- Turns the drive through 90° inside a gearbox.
- Datum: the point where the two shaft axes cross.
- Mating pinion: 13 teeth, module 3 at the outer end, left-hand 25° spiral, 15 mm face, profile shift +0.3. The ratio is 29 : 13, with 0.24 mm backlash in the pair.
- Shaft: 25.04 mm seat, with a 24.95 mm pilot over the last 4.5 mm. A key 8 mm wide stands 3 mm out.
- A shaft shoulder at 11 mm and a spacer at 35 mm from the datum clamp the wheel.
- The surface of another shaft passes 50 mm from this wheel's axis.
- 168 N m at peak, both ways, at up to 913 rpm, in splashed oil.
- We have no bevel gear generator and no flank grinder.
- 1,500 a year.

Without a bevel generator, the 29 teeth have to be milled from the front of a turned blank, and that shapes the wheel. The face is dished to just below the tooth roots at the inner end, so the cutter runs out freely.

At peak the teeth carry 168 / 0.0367 = 4.6 kN at the mean radius. I use 16MnCr5, case-hardened, with fully rounded roots. The flanks are relieved by 0.015 mm at both ends and at the tip, which keeps contact off the edges. They are tumbled after hardening, and blackened to help them run in.

The wheel is 88 mm across, which leaves 6 mm to the passing shaft. Its hub fills the 24 mm between shoulder and spacer. At 46 mm diameter it keeps 7 mm of steel over the broached keyway. The 25 mm bore is ground for a 0.04 mm press fit.

CAD program (build123d, mm):

```python
"""Bevel wheel."""

import math
from build123d import *

BASE = (Align.CENTER, Align.CENTER, Align.MIN)
SIDES = (1, -1)
PRESSURE_ANGLE = 20
BEVEL_MODULE, BEVEL_SPIRAL, BEVEL_PINION_TEETH, BEVEL_WHEEL_TEETH = 3, 25, 13, 29
BEVEL_FACE, BEVEL_SHIFT, BEVEL_BACKLASH = 15, 0.3, 0.24
BEVEL_ADDENDUM, BEVEL_DEDENDUM, BEVEL_ROOT_H, BEVEL_ROOT_ARC = 0.85, 1.1, 0.33, 70  # in modules; the root is fully rounded, over that angle to each side
BEVEL_CROWN, BEVEL_TIP_RELIEF = 0.015, 0.015  # off each flank at toe and heel, and at the tip, so that the contact stays in its middle


def polar(radius, angle):
    return radius * math.cos(math.radians(angle)), radius * math.sin(math.radians(angle))


CONE_DISTANCE = BEVEL_MODULE * math.hypot(BEVEL_PINION_TEETH, BEVEL_WHEEL_TEETH) / 2
BEVEL_KEY = (8, 7, 22, 4, 3.3)  # width, height, length, depth in the shaft, depth in the hub; form AB: the square end finds the keyway before the fit bites
CROSS_WHEEL_D = 25
BEVEL_HUB_FROM, BEVEL_HUB_TO, BEVEL_HUB_D, BEVEL_BACK, BEVEL_BACK_D, BEVEL_DISH = 11, 35, 46, 28, 79, 17.5


def shaft_line(*steps):
    """Points (diameter, z) through steps (diameter, from, to, chamfer at from, chamfer at to); a bore's chamfers are negative."""
    points = []
    for d, z0, z1, c0, c1 in steps:
        points += [(d - 2 * c0, z0), (d, z0 + abs(c0))] if c0 else [(d, z0)]
        points += [(d, z1 - abs(c1)), (d - 2 * c1, z1)] if c1 else [(d, z1)]
    return points


def half_section(outside, inside=None, grooves=()):
    """What a round piece is revolved from: its outside and inside as (diameter, z), less outside grooves (diameter, from, to)."""
    inside = inside or [(0, outside[0][1]), (0, outside[-1][1])]
    with BuildSketch(Plane.XZ, mode=Mode.PRIVATE) as section:
        with BuildLine():
            Polyline(*[(d / 2, z) for d, z in outside + inside[::-1]], close=True)
        make_face()
        for d, z0, z1 in grooves:
            with Locations((d / 2, z0)):
                Rectangle(d, z1 - z0, align=(Align.MIN, Align.MIN), mode=Mode.SUBTRACT)
    return section.sketch


def keyway(width, reach, z):
    """A hub's keyway, toward +x."""
    with BuildSketch(Plane.XY.offset(z), mode=Mode.PRIVATE) as way:
        Rectangle(reach, width, align=(Align.MIN, Align.CENTER))
    return way.sketch


def bevel_cones(teeth):
    """Root, pitch and tip cone of one member of the bevel pair, in radians."""
    pitch = math.asin(BEVEL_MODULE * teeth / 2 / CONE_DISTANCE)
    shift = BEVEL_SHIFT if teeth == BEVEL_PINION_TEETH else -BEVEL_SHIFT
    return pitch - math.atan((BEVEL_DEDENDUM - shift) * BEVEL_MODULE / CONE_DISTANCE), pitch, pitch + math.atan((BEVEL_ADDENDUM + shift) * BEVEL_MODULE / CONE_DISTANCE)


def bevel_half_gap(teeth, distance, cone):
    """Half the angle of a tooth gap at that distance from the apex, on that cone: a spherical involute, crowned and relieved."""
    (_, pitch, tip), hand = bevel_cones(teeth), 1 if teeth == BEVEL_WHEEL_TEETH else -1
    pressure = math.atan(math.tan(math.radians(PRESSURE_ANGLE)) / math.cos(math.radians(BEVEL_SPIRAL)))
    base = math.asin(math.sin(pitch) * math.cos(pressure))
    unrolled = [math.acos(math.cos(c) / math.cos(base)) / math.sin(base) - math.acos(math.tan(base) / math.tan(c)) for c in (max(cone, base), pitch)]
    ease = BEVEL_CROWN * (2 * (CONE_DISTANCE - distance) / BEVEL_FACE - 1) ** 2 + BEVEL_TIP_RELIEF * max(0, (cone - pitch) / (tip - pitch)) ** 2
    at_pitch = (math.pi / 2 + 2 * hand * BEVEL_SHIFT * math.tan(pressure) + BEVEL_BACKLASH / 2 / BEVEL_MODULE) / teeth
    return at_pitch + unrolled[0] - unrolled[1] + ease / (distance * math.sin(cone))


def bevel_flank(teeth, height, side, distance=None, z=None):
    """A point of a spiral tooth gap, so far from the apex or at that z. Its height runs from -1, the middle of the round root, over 0, the flank's foot, to 1, the tip."""
    (root, pitch, tip), hand = bevel_cones(teeth), 1 if teeth == BEVEL_WHEEL_TEETH else -1
    foot, arc = root + BEVEL_ROOT_H * BEVEL_MODULE / CONE_DISTANCE, math.radians(BEVEL_ROOT_ARC)
    turn = arc * min(1 + height, 1)
    cone = root + (foot - root) * (1 - math.cos(turn)) / (1 - math.cos(arc)) + (tip - foot) * max(height, 0)
    distance = distance or z / math.cos(cone)
    half_gap = bevel_half_gap(teeth, distance, max(cone, foot)) * math.sin(turn) / math.sin(arc)
    spiral = hand * math.tan(math.radians(BEVEL_SPIRAL)) * math.log(distance / (CONE_DISTANCE - BEVEL_FACE / 2)) / math.sin(pitch)
    return (*polar(distance * math.sin(cone), math.degrees(spiral + side * half_gap)), distance * math.cos(cone))


def bevel_gap(teeth):
    """One tooth gap, lofted through sections across the axis."""
    root, _, tip = bevel_cones(teeth)
    heights = [0.15 * k for k in range(8)]
    low, high = (CONE_DISTANCE - BEVEL_FACE - 2.5) * math.cos(tip), (CONE_DISTANCE + 2) * math.cos(root)
    sections = []
    for z in (low + (high - low) * k / 6 for k in range(7)):
        left, right = [[bevel_flank(teeth, height, side, z=z) for height in heights] for side in SIDES]
        floor = [bevel_flank(teeth, abs(k) / 5 - 1, math.copysign(1, -k), z=z) for k in range(-5, 6)]
        sections.append(Wire([Edge.make_spline(floor, parameters=list(range(len(floor)))), Edge.make_spline(right, parameters=heights),
                              Edge.make_three_point_arc(right[-1], bevel_flank(teeth, heights[-1], 0, z=z), left[-1]), Edge.make_spline(left[::-1], parameters=heights)]))
    return Solid.make_loft(sections)


def bevel_corner(teeth, distance, height):
    """(diameter, z) of a point that stands so high over the pitch cone."""
    pitch = bevel_cones(teeth)[1]
    return 2 * (distance * math.sin(pitch) + height * math.cos(pitch)), distance * math.cos(pitch) - height * math.sin(pitch)


def bevel_tip(teeth, distance):
    _, pitch, tip = bevel_cones(teeth)
    return bevel_corner(teeth, distance, distance * math.tan(tip - pitch))


BEVEL_TOE, BEVEL_HEEL = bevel_tip(BEVEL_WHEEL_TEETH, CONE_DISTANCE - BEVEL_FACE), bevel_tip(BEVEL_WHEEL_TEETH, CONE_DISTANCE)
BEVEL_FRONT = [(BEVEL_TOE[0], BEVEL_DISH), BEVEL_TOE, BEVEL_HEEL]
BEVEL_REAR = [bevel_corner(BEVEL_WHEEL_TEETH, CONE_DISTANCE, -1.7 * BEVEL_MODULE), (BEVEL_BACK_D, BEVEL_BACK), (BEVEL_HUB_D + 4, BEVEL_BACK),
              (BEVEL_HUB_D, BEVEL_BACK + 2), (BEVEL_HUB_D, BEVEL_HUB_TO - 0.5), (BEVEL_HUB_D - 1, BEVEL_HUB_TO)]
BEVEL_INSIDE = shaft_line((CROSS_WHEEL_D, BEVEL_HUB_FROM, BEVEL_HUB_TO, -0.5, -0.5))

with BuildPart() as wheel:
    revolve(half_section(BEVEL_FRONT + BEVEL_REAR), Axis.Z)
    with PolarLocations(0, BEVEL_WHEEL_TEETH):
        add(bevel_gap(BEVEL_WHEEL_TEETH), mode=Mode.SUBTRACT)
    with Locations((0, 0, BEVEL_HUB_FROM)):
        Cylinder(BEVEL_HUB_D / 2, BEVEL_DISH - BEVEL_HUB_FROM, align=BASE)
    revolve(half_section(BEVEL_INSIDE), Axis.Z, mode=Mode.SUBTRACT)
    extrude(keyway(BEVEL_KEY[0], CROSS_WHEEL_D / 2 + BEVEL_KEY[4], 0), BEVEL_HUB_TO, mode=Mode.SUBTRACT)

result = wheel.part
```
